Eight of these arms raise a 3,000 kg car on a driverless carrier, in crossed pairs. Each turns on three 40 mm pins, one at each end, 1,400 mm apart, and one midway. The pins run in flanged bushes 44 mm outside and 16 mm long, including a 2 mm flange. M16 tie rods join the arms 260 mm to one side of the middle and 320 and 520 mm to the other. The next arm begins 19 mm further out, of which 2 mm is play. Beyond one end pin a steel rib stands 52 mm away. Lowered, the arm lies at 17°; its upper pin then presses down with 5.3 kN, and its lower pin loads it with 28 kN, nearly lengthwise. Dry hall, 300,000 lifts, 800 arms a year.

Bending peaks at the middle pin, where the bore also weakens the arm: 5.3 kN × cos 17° × 700 mm = 3.5 kN m. I make the arm 130 mm deep there and taper it to 90 mm at the ends. With the 44 mm bore taken out, bending gives 87 MPa and the lengthwise force about 22 more. S355 allows 213 at 0.6 of its yield.

The 19 mm of room, less play and flange, leaves 15 mm, and that is the plate's thickness. The round ends reach 45 mm past the pins, 7 mm short of the rib, and keep 23 mm of steel round each bush.

A flat outline suits laser cutting. The three bush seats are then bored, because they set how level the platform stays, and chamfered on the side where the bushes enter. Four 11 mm holes clamp the arm for boring and hang it up for painting.

The part in FreeCAD (millimetres):

```python
"""Scissor arm."""

import FreeCAD as App
import Part
from FreeCAD import Vector

CLEAR = {3: 3.4, 4: 4.5, 5: 5.5, 6: 6.6, 8: 9, 10: 11, 12: 13.5, 16: 17.5, 20: 22}  # ISO 273
LEAD_IN = 1  # chamfer of a bore that a pin, bush or pilot enters


def grid(xs, ys):
    return [(x, y) for x in xs for y in ys]


HEAVY = 15  # thickness of the arm's plate
ARM_L = 1400
ARM_MID = 130
ARM_END = 90
BUSH_D = 44
TIE_S = (-260, 320, 520)
ARM_CLAMPS = (-620, -100, 100, 620)  # it is screwed down and hung up by these holes


def holes(d, points):
    return [Part.makeCylinder(d / 2, HEAVY + 2, Vector(x, y, -HEAVY / 2 - 1)) for x, y in points]


def lead_in(d, points, z):
    """Chamfers on the mouths of bores."""
    return [Part.makeCone(d / 2, d / 2 + LEAD_IN, LEAD_IN, Vector(x, y, z - LEAD_IN)) for x, y in points]


half, end, mid = ARM_L / 2, ARM_END / 2, ARM_MID / 2
z0 = -HEAVY / 2
top = [Vector(-half, end, z0), Vector(-100, mid, z0), Vector(100, mid, z0), Vector(half, end, z0)]
bottom = [Vector(half, -end, z0), Vector(100, -mid, z0), Vector(-100, -mid, z0), Vector(-half, -end, z0)]
edges = [Part.LineSegment(a, b).toShape() for a, b in zip(top, top[1:])]
edges.append(Part.Arc(top[-1], Vector(half + end, 0, z0), bottom[0]).toShape())
edges += [Part.LineSegment(a, b).toShape() for a, b in zip(bottom, bottom[1:])]
edges.append(Part.Arc(bottom[-1], Vector(-half - end, 0, z0), top[0]).toShape())

arm = Part.Face(Part.Wire(edges)).extrude(Vector(0, 0, HEAVY))
arm = arm.cut(
    holes(BUSH_D, grid((-half, 0, half), (0,)))
    + holes(CLEAR[16], grid(TIE_S, (0,)))
    + holes(CLEAR[10], grid(ARM_CLAMPS, (0,)))
)
arm = arm.cut(lead_in(BUSH_D, grid((-half, 0, half), (0,)), HEAVY / 2))

result = arm
Part.show(result)
```
